A welding torch is joined to its shock sensor by one fastener that a fitter can undo with a spanner. Let the sensor's front face be zero, forward positive. The sensor's steel body carries an outside thread M30 x 1.5 from −15 to 0, and a 35 mm shoulder at −17. The torch's tubular body, bored 16.1 mm, stands on the face with a flange 27 mm across, from 0 to 10; ahead of that it is 22 mm across. An insulating sleeve, 38 mm across, butts against the fastener at 18. A knock may load the joint with 18 N m before the sensor trips. Spatter and heat reach it. Quantity: 300 a year.

To stay shut at 18 N m, the flange must be pressed on so hard that no part of its rim lifts. For a ring of 27 mm with a 16.1 mm bore that takes at least 8 x 18,000 x 27 / (27² + 16.1²) = 3,930 N. On an M30 thread this needs about 0.2 x 3,930 x 0.030 = 24 N m. A hand-tightened spanner gives that easily, so handling sets the shape.

I make it from brass hexagon bar, 41 mm across flats. The flats are there from the start, and only sawing and turning remain. Brass on the sensor's steel thread doesn't seize in the heat.

The nut runs from −15 to 18 and so stops 2 mm short of the sensor's shoulder: it tightens on the flange, not there. The thread is 18 mm long and takes all 15 mm of the sensor's. A 28.4 mm room ahead of it clears the flange, and an 8 mm thick lip with a 22.2 mm bore pulls on the flange's front. The hexagon's corners are turned down to 45 mm, with 2 mm chamfers.

CAD program (OpenSCAD, mm):

```openscad
// Union nut. The sensor's front face, the brief's zero, lies at z = 262 here; forward is +z.

$fn = 96;
eps = 0.01;

LEAD_IN = 0.5;

NUT_BACK = 247;
NUT_FRONT = 280;
NUT_D = 45;
NUT_CHAMFER = 2;
THREAD_D = 30;
THREAD_END = 265;
SEAT_D = 28.4;
SEAT_END = 272;
BORE_D = 22.2;
NUT_FLATS = 41;

// The (r, z) corners of the turned section
UNION_NUT = [
    [THREAD_D / 2, NUT_BACK + LEAD_IN],
    [THREAD_D / 2 + LEAD_IN, NUT_BACK],
    [NUT_D / 2 - NUT_CHAMFER, NUT_BACK],
    [NUT_D / 2, NUT_BACK + NUT_CHAMFER],
    [NUT_D / 2, NUT_FRONT - NUT_CHAMFER],
    [NUT_D / 2 - NUT_CHAMFER, NUT_FRONT],
    [BORE_D / 2, NUT_FRONT],
    [BORE_D / 2, SEAT_END],
    [SEAT_D / 2, SEAT_END],
    [SEAT_D / 2, THREAD_END],
    [THREAD_D / 2, THREAD_END]
];

module hexagon(flats, z0, z1) {
    translate([0, 0, z0])
        cylinder(d = flats / cos(30), h = z1 - z0, $fn = 6);
}

intersection() {
    rotate_extrude()
        polygon(UNION_NUT);
    hexagon(NUT_FLATS, NUT_BACK - eps, NUT_FRONT + eps);
}
```
